Two gears in an actuator's reducer must turn together, one on each side of a steel plate. Their shaft is yours.

Depths count inward from the housing's outer face. The pinion lies from 0.3 to 8.9 mm and the wheel from 13.1 to 16.7 mm. Bushes: 6 mm bore from 9 to 13 mm, and 3 mm bore from 24.25 to 28.25 mm. Shaft and wheel go in from the inside, and the pinion is added afterwards from the outside. A pocket in the housing then keeps the pinion in place.

Peak torque is 2.5 N m, in both directions. The pinion's teeth push sideways with 440 N. Three other gear wheels sweep past, between 17.5 and 25 mm deep. The nearest one comes within 2.97 mm of the shaft's axis. The gearbox is greased and closed. 100,000 a year.

A 5.95 mm journal carries the overhung pinion: 440 N x 6.4 mm = 2.8 N m, or 136 MPa in bending. It can't keep that size all the way, because the nearest wheel would rub on it. Past its own wheel the shaft therefore necks to 4.4 mm, which leaves nearly 0.8 mm, and ends in a 2.95 mm journal. The shoulder there stops just short of the small bush and limits the end play.

Flats 4.6 mm apart drive both gears. The pinion's end stays plain so that it slides on last. The wheel's seat is knurled for a press fit. That wheel is the tight spot: over about 2.9 mm of useful width its flats bear some 360 MPa at the edges at peak, and the knurl takes a share.

I turn it from C45 bar, with both journals and the knurl in one chucking so that wheel and bushes share an axis, and then mill the flats.

The part in CadQuery (millimetres):

```python
"""Drive shaft. Stands inward; z is the depth. The wheel's seat is knurled."""

import cadquery as cq

FLANGE_T = 1
END_PLAY = 0.1
SECTOR_DEPTH = 2.9
SECTOR_W = 6
GEAR_END = SECTOR_DEPTH + SECTOR_W
PLATE_DEPTH, PLATE_T = GEAR_END + END_PLAY + FLANGE_T, 2
PLATE_TOP = PLATE_DEPTH + PLATE_T
DRIVE_WHEEL_DEPTH, DRIVE_WHEEL_W = PLATE_TOP + FLANGE_T + END_PLAY, 3.6
PILLAR_L = 16
MOTOR_PLATE_T = 1.5
MOTOR_PLATE_DEPTH = PLATE_DEPTH + PILLAR_L
MOTOR_DEPTH = MOTOR_PLATE_DEPTH + MOTOR_PLATE_T
RUNNING = 0.05
PLATE_BUSH = (6, 8, 12, 4, FLANGE_T)
TOP_BUSH = (3, 4.5, 7, 4, 0.75)
DRIVE_FLATS, DRIVE_NECK, DRIVE_START, DRIVE_END = 4.6, 4.4, 0.4, 28.5
DRIVE_SHOULDER = MOTOR_DEPTH + TOP_BUSH[4] - TOP_BUSH[3] - 2 * END_PLAY  # under the top bush, which holds the shaft down


def turned(profile):
    """The half section [(r, z), ...] of a round piece."""
    return cq.Workplane("XZ").polyline(profile).close()


r, end, shoulder = (PLATE_BUSH[0] - RUNNING) / 2, (TOP_BUSH[0] - RUNNING) / 2, DRIVE_WHEEL_DEPTH + DRIVE_WHEEL_W
part = turned([
    (0, DRIVE_START), (r - 0.4, DRIVE_START), (r, DRIVE_START + 0.4), (r, shoulder - 0.4), (r - 0.4, shoulder),
    (DRIVE_NECK / 2, shoulder), (DRIVE_NECK / 2, DRIVE_SHOULDER), (end, DRIVE_SHOULDER), (end, DRIVE_END - 0.4), (end - 0.4, DRIVE_END), (0, DRIVE_END),
]).revolve(360, (0, 0, 0), (0, 1, 0))
for z0, z1 in ((DRIVE_START, GEAR_END), (DRIVE_WHEEL_DEPTH, shoulder)):
    part = part.cut(
        cq.Workplane("XY", origin=(0, 0, z0))
        .pushPoints([(0, side * (DRIVE_FLATS / 2 + 1)) for side in (-1, 1)])
        .rect(8, 2)
        .extrude(z1 - z0)
    )

result = part
```
